A laser scanner on the roof of a driverless truck finds the truck's position. The roof is sheet steel only 3 thick, and any flexing tilts the scanner's beam. Design a seat between roof and scanner.

- The scanner weighs 1.2 kg. Its round base is 106 across, with three M5 threads, 12 deep, on a circle of 80. Its cable leaves at the centre.
- The roof is held at its edges, 365 apart from front to rear, and the scanner's centre is 100 from the rear one. It has matching holes of 5.5, and one of 22 for the cable. Screws M5 x 20 come up from inside the box.
- Indoors, with shocks from floor joints.
- Hands touch it during cleaning.
- 60 a year.

What counts here is stiffness, not strength. A disc 8 thick is (8/3)³, or about 19 times, as stiff in bending as the roof sheet of the same width, so the seat under the scanner stays flat.

The disc does not stop the roof around it from bending, which tilts disc and scanner together. Scanner and disc weigh 18 N. A strip of roof only 112 wide, resting on the front and rear edges, would tilt under them by 18 × 100 × 265 × 165 / (3 × 365 × 210 000 × 252) = 0.0014, or 0.08 degrees: 14 mm at a distance of 10 m. The sheet on both sides helps, so the true tilt is less, but each g of shock from below adds as much again. If the scanner cannot bear that, the roof needs a rib from front to rear; a thicker disc would not help.

The thickness also suits the screws: 3 of roof and 8 of disc leave 9 of an M5 x 20 in the scanner, which is well engaged and short of the bottom of its 12 mm thread.

The disc is 112 across, 3 more than the scanner's base all round, so the base is supported to its edge. Three holes of 5.5 and a central one of 22 repeat those in the roof. Laser-cut S355 plate needs no machining for this. The part is small enough to be tumbled, which takes the sharp edges off without handwork, and it is then powder coated.

The model, in build123d:

```python
"""Level plate."""

import math
from build123d import *

NAVIGATOR_PCD = 80
LEVEL_T = 8
CLEAR = {3: 3.4, 4: 4.5, 5: 5.5, 6: 6.6, 8: 9, 10: 11, 12: 13.5, 16: 17.5}
X, Y, Z = Vector(1, 0, 0), Vector(0, 1, 0), Vector(0, 0, 1)


def sin(angle):
    return math.sin(math.radians(angle))


def cos(angle):
    return math.cos(math.radians(angle))


def polar(radius, angle):
    return radius * cos(angle), radius * sin(angle)


def circle_of(diameter, count, start=0):
    return [polar(diameter / 2, start + 360 * k / count) for k in range(count)]


class Boss(BasePartObject):
    """A cylinder from start to end along an axis through a point."""

    def __init__(self, diameter, start, end, way=Z, at=(0, 0, 0), mode=Mode.ADD):
        base = Plane(Vector(at) + way * min(start, end), z_dir=way)
        super().__init__(Solid.make_cylinder(diameter / 2, abs(end - start), base), mode=mode)


class Bore(Boss):
    """A round hole from start to end along an axis through a point."""

    def __init__(self, diameter, start, end, way=Z, at=(0, 0, 0)):
        super().__init__(diameter, start, end, way, at, Mode.SUBTRACT)


def holes(diameter, places, way=Z, reach=60):
    """Through holes at places, which lie in the plane square to way."""
    spot = lambda u, v: (0, u, v) if way == X else (u, 0, v) if way == Y else (u, v, 0)
    with Locations(*(spot(*place) for place in places)):
        Bore(diameter, -reach, reach, way)


with BuildPart() as plate:
    Boss(112, 0, LEVEL_T)
    holes(CLEAR[5], circle_of(NAVIGATOR_PCD, 3))
    holes(22, [(0, 0)])

result = plate.part
```
